The robot's hand has two grippers with two jaws each. Every jaw needs an extension that carries a gripping pad down to the part.

From the middle of the jaw's upper edge, y toward the tip: the jaw's flat outer face is 45 mm wide and 40 mm long, with M5 threads, 9.5 mm deep, at x ±13, y 12 and 31. The pad lies on the inner side from y 57 to 103 and has M5 threads at x ±10, y 64.

A jaw presses with up to 54 N, at about y 87. The tips go down between stacked parts and their guide pins, where 13 mm are free outside the finger. Nothing should stick out near the jaw's screws. Weight comes off the robot's 8 kg payload. The air is dry and dusty. Four go on each robot: 1,600 a year.

A straight flat bar reaches from jaw to pad, so it is laser-cut from plate and drilled; 1,600 a year of so plain a shape needs no tool. It is 45 mm wide like the jaw and 106 mm long, which backs the whole pad with 3 mm to spare.

Aluminium 6061-T6 makes it 0.12 kg. In steel the four would weigh about 0.9 kg more, over a tenth of the payload.

The load hardly matters: 54 N at 47 mm beyond the jaw gives 2.5 Nm, or 3.4 MPa in a 45 × 10 mm section. The 10 mm thickness comes from the jaw screws. Their heads sink into 6 mm deep counterbores and keep 4 mm of metal beneath. Two plain 5.5 mm holes take the pad's screws from outside, so a pad can be changed without taking off the finger. Their button heads stand out 2.75 mm, which leaves 10 mm of the 13 mm free. Anodising protects the surface.

The part in CadQuery (millimetres):

```python
"""Finger. The origin is the middle of the jaw's upper edge, on the jaw's outer face. Here y points away from the tip, so the brief's y 12 is -12; z points outward."""

import cadquery as cq

CLEAR = {3: 3.4, 4: 4.5, 5: 5.5, 6: 6.6, 8: 9, 10: 11, 16: 18}
FINGER = (45, 106, 10)

FINGER_HOLES = [(x, y) for x in (-13, 13) for y in (-12, -31)]
PAD_HOLES = [(-10, -64), (10, -64)]

result = (
    cq.Workplane("XY", origin=(0, -FINGER[1], 0))
    .box(*FINGER, centered=(True, False, False))
    .edges("|Z")
    .fillet(3)
    .faces(">Z")
    .workplane(origin=(0, 0, 0))
    .pushPoints(FINGER_HOLES)
    .cboreHole(CLEAR[5], 10, 6)
    .faces(">Z")
    .workplane(origin=(0, 0, 0))
    .pushPoints(PAD_HOLES)
    .hole(CLEAR[5])
)
```
